Each end of a floating worm shaft is centred by a stack of disc springs. We need the part between bearing and springs, two per valve drive, 600 a year.

Measure from the side face of the bearing, a 6304 that slides in a 52 mm housing bore. Only its outer ring, outside 44 mm diameter, may be touched, since the inner ring turns. The springs are 50 outside and 25.4 inside. Their far end rests 20.4 mm from the datum, and they must be 17.4 mm long when fitted. They need centring, and mustn't rub on the shaft, which is 19 mm there and turns at 930 rpm.

Bearing and shaft can move 3 mm towards the springs and must then stop dead. For this there is a fixed face 24.5 mm from the datum, at the bottom of a hole at least 26 mm wide. The springs push with up to 4.6 kN. Everything runs in oil.

Three jobs fall to one part: push on the bearing, centre the springs, and end the movement. A flanged sleeve does all three.

The flange is 3 mm thick, which leaves the springs their 17.4 mm. At 51.8 across it slides in the housing bore. A shallow recess, 44 mm at its mouth and 0.5 deep, keeps it off the bearing's inner ring.

The sleeve is 25 mm outside, 0.2 mm a side inside the discs, and its 20.5 mm bore clears the turning shaft by 0.75 mm. It brings the total length to 21.5, so after 3 mm its end meets the fixed face. The springs still carry their 4.6 kN then, and the end takes only what the shaft pushes beyond that. It has 161 mm², so as much again would make only 29 MPa. The flange is weaker, as it carries that push inwards from the bearing's outer ring, at 44 mm diameter, to the sleeve, at 25: an arm of 9.5 mm. Round the sleeve it is 78.5 mm long and, under the recess, 2.5 thick. That is a section modulus of 82 mm³, so as much again would bend it to about 530 MPa. Tempered 42CrMo4 yields at about 650 MPa, so the stop bears some 5.6 kN beyond the springs' force, or 10 kN in all. The thrust of a stalled motor has still to be checked against that.

The discs' edges slide along the sleeve each time the drive reaches its torque. I turn it from 42CrMo4 and nitride it, so that they don't wear steps into it.

The part in build123d (millimetres):

```python
"""Spring guide. Bears on the bearing's outer ring, carries the discs clear of the shaft, and ends the worm's float."""

from build123d import *

BEARING_BORE = 20
BEARING_D = 52
PACK_SEAT_T = 3
PACK_GUIDE_D = 25
PACK_GUIDE_L = 18.5


def turned(outside, inside=None):
    """A solid about z. Both profiles rise, as (diameter, height) or (diameter, height, corner radius)."""
    outline = outside + (inside or [(0, outside[0][1]), (0, outside[-1][1])])[::-1]
    with BuildPart() as solid:
        with BuildSketch(Plane.XZ) as section:
            Polygon(*[(p[0] / 2, p[1]) for p in outline], align=None)
            for d, z, r in (p for p in outline if len(p) == 3):
                fillet(section.vertices().sort_by_distance((d / 2, z))[0], r)
        revolve(axis=Axis.Z)
    return solid.part


def plain(d, start, end):
    return [(d, start), (d, end)]


PACK_GUIDE = ([(BEARING_D - 1.2, 0), *plain(BEARING_D - 0.2, 0.5, PACK_SEAT_T), *plain(PACK_GUIDE_D, PACK_SEAT_T, PACK_SEAT_T + PACK_GUIDE_L)],
              [(44, 0), (42, 0.5), *plain(BEARING_BORE + 0.5, 0.5, PACK_SEAT_T + PACK_GUIDE_L)])

result = turned(*PACK_GUIDE)
```
